The floor of a robot's cargo box has a battery opening, 196 mm in x by 260 mm in y, that needs a removable cover. The floor is 1.2 mm sheet. Under each long edge of the opening it rests on a 20 mm wide slotted rail, centred at x = ±108 from the opening's middle, with M5 slot nuts at y = ±100.

Crates are set down on the cover and slide across it. A loaded one presses with 600 N over 400 x 300 mm when the robot drops off a kerb. Shop staff take the cover off with a hex key to change batteries. It lies inside a locked, mostly dry box, and 20 are built a year.

Staff lift this off by hand, so I keep it to a flat sheet and four screws. It measures 234 x 276, which laps the opening by 19 mm over each rail and by 8 mm at the other two edges. The corners have 8 mm radii for hands and crates.

It spans 196 mm between the rails. Under 0.005 MPa from the jolting crate, a strip of 1.5 mm 5052-H32 reaches about 64 MPa and sags some 5 mm. At 1.2 mm it would sag nearly twice as far, so the cover is thicker than the floor round it.

The four 5.5 mm holes at (±108, ±100) go through cover and floor into the rails' slot nuts, so the same screws clamp the floor's edges. The laser cuts it complete. No seal is needed inside the box, and the alloy stays bare.

The part in OpenSCAD (millimetres):

```openscad
// Floor hatch.

$fn = 96;

eps = 0.01;

SHEET = 1.5;
CLEAR_M5 = 5.5;  // clearance hole, ISO 273
JOIST_X = 108;
FLOOR_HATCH = [234, 276];
FLOOR_HATCH_R = 8;
FLOOR_HATCH_SCREWS = [for (s = [-1, 1], y = [-100, 100]) [s * JOIST_X, y]];

module rectangle_rounded(size, r) {
    offset(r)
        square([size[0] - 2 * r, size[1] - 2 * r], center = true);
}

// Over the batteries, behind the locked lid
module hatch() {
    difference() {
        linear_extrude(SHEET)
            rectangle_rounded(FLOOR_HATCH, FLOOR_HATCH_R);
        for (spot = FLOOR_HATCH_SCREWS)
            translate([spot[0], spot[1], -eps])
                cylinder(d = CLEAR_M5, h = SHEET + 2 * eps);
    }
}

hatch();
```
